A planter slides 530 mm sideways behind a tractor on two chromed 60 mm bars, and each bar runs through one of these, welded into a headstock. Along the bar, from the tractor's centre line with left positive, four 10 mm plates stand at −170, −27.5, 27.5 and 115 mm and will be cut to suit. The planter's left end plate comes to 150 mm; to the right there is room as far as −450 mm. Two bronze bushes carry the bar, each 68 mm outside for a press fit, 50 mm long, with a flange 76 mm across and 3 mm thick. Each bar's load is 8.6 kN fore and aft, 2.2 kN down, and a tilting moment of 1.3 kNm. Soil and water are everywhere. Two per machine make 40 a year.

The tilting moment asks for bushes far apart, so the guide runs from −230 to 130 mm and holds one at each end. Their middles are then 310 mm apart. If one takes the whole 8.6 kN fore and aft, with 4.2 kN from the moment and 1.1 kN of weight across it, it carries 10.1 kN. On 60 × 50 mm that is 3.4 MPa, light for greased bronze.

I bore it from thick-walled S355 tube, 80 mm outside. The 68 mm seats are 52 mm deep, so the bush's flange meets the end face before its nose meets the shoulder. Between them the bore is 64 mm; the 2 mm round the bar holds grease, fed by one tapped hole.

Six millimetres of wall remain at the seats. They are welded on a mandrel to stay round and in line.

The model, in build123d:

```python
"""Shift guide. Z runs to the left along the bar from the guide's middle, 50 mm right of the tractor's centre line; X points to the rear."""

from collections import namedtuple
from functools import cache
from math import acos, sin, tan
from build123d import *

X, Y, Z = (1, 0, 0), (0, 1, 0), (0, 0, 1)
THROUGH = 3000
NIPPLE_D = 6
Bush = namedtuple("Bush", "bore outside length flange press")
SHIFT_BUSH = Bush(60.3, 68, 50, 76, 0.11)
BEAM = 80
BEAM_CORNER = 15
SLEEVE_MOUTH = 316
LINER = (BEAM - 2 * BEAM_CORNER, 70)
LINER_EDGE = 22
BAR_D = 60
GUIDE_D = 80
GUIDE_BORE = BAR_D + 4
GUIDE_Y = (-230, 130)
NIPPLE_Z = {"rock tube": 110, "shift guide": -40, "slider": 0, "tiller pivot": 62, "packer hub": -20, "rope mast": 60,
            "sleeve": SLEEVE_MOUTH - LINER[1] / 2 + LINER_EDGE}  # along each housing


def sketch_plane(axis, level=0):
    """The plane across an axis at a level, and the way in which levels rise."""
    if isinstance(axis, Plane):
        return axis.offset(level), axis.z_dir
    return {X: Plane.YZ.offset(level), Y: Plane.XZ.offset(-level), Z: Plane.XY.offset(level)}[axis], Vector(axis)


def path(points, closed=False):
    """Straight lines through (u, v); a third number rounds that corner."""
    spots, runs = [Vector(p[0], p[1]) for p in points], []
    for k, p in enumerate(points):
        if len(p) < 3 or not p[2]:
            runs.append([spots[k]])
            continue
        a, b = ((spots[j % len(spots)] - spots[k]).normalized() for j in (k - 1, k + 1))
        half = acos(a.dot(b)) / 2
        back, rise = p[2] / tan(half), p[2] / sin(half) - p[2]
        runs.append([spots[k] + a * back, spots[k] + (a + b).normalized() * rise, spots[k] + b * back])
    edges = []
    for run, following in zip(runs, runs[1:] + [runs[0] if closed else None]):
        if len(run) == 3:
            edges.append(Edge.make_three_point_arc(*run))
        if following and (following[0] - run[-1]).length > 1e-6:
            edges.append(Edge.make_line(run[-1], following[0]))
    return Wire(edges)


def pad(axis, outline, start, end, mode=Mode.ADD):
    """Extrudes an outline, or a tuple of outlines, between two levels of an axis."""
    plane, way = sketch_plane(axis, start)
    faces = [plane * Face(o if isinstance(o, Wire) else path(o, True)) for o in (outline if isinstance(outline, tuple) else (outline,))]
    extrude(faces, abs(end - start), dir=way * (1 if end > start else -1), mode=mode)


def boss(axis, d, start, end, spots=((0, 0),), mode=Mode.ADD):
    pad(axis, tuple(Wire.make_circle(d / 2, Plane((*spot, 0))) for spot in spots), start, end, mode)


def drill(axis, d, spots=((0, 0),), start=-THROUGH, end=THROUGH):
    boss(axis, d, start, end, spots, Mode.SUBTRACT)


def turn(profile):
    """Revolves (radius, z) about Z."""
    revolve(Plane.XZ * Face(path(profile, True)), Axis.Z)


def seated_bore(seat, depth, through, half):
    """The inside of a housing that has a seat at each end, from its top to its bottom."""
    top = [(seat / 2 + 0.8, half), (seat / 2, half - 0.8), (seat / 2, half - depth), (through / 2, half - depth)]
    return top + [(r, -z) for r, z in reversed(top)]


def housing(d, length, seat, depth, through, greased=None):
    with BuildPart() as body:
        turn([(d / 2, -length / 2), (d / 2, length / 2), *seated_bore(seat, depth, through, length / 2)])
        if greased:
            drill(X, NIPPLE_D, [(0, NIPPLE_Z[greased])], start=0)
    return body.part


@cache
def make_shift_guide():
    return housing(GUIDE_D, GUIDE_Y[1] - GUIDE_Y[0], SHIFT_BUSH.outside, SHIFT_BUSH.length + 2, GUIDE_BORE, "shift guide")


result = make_shift_guide()
```
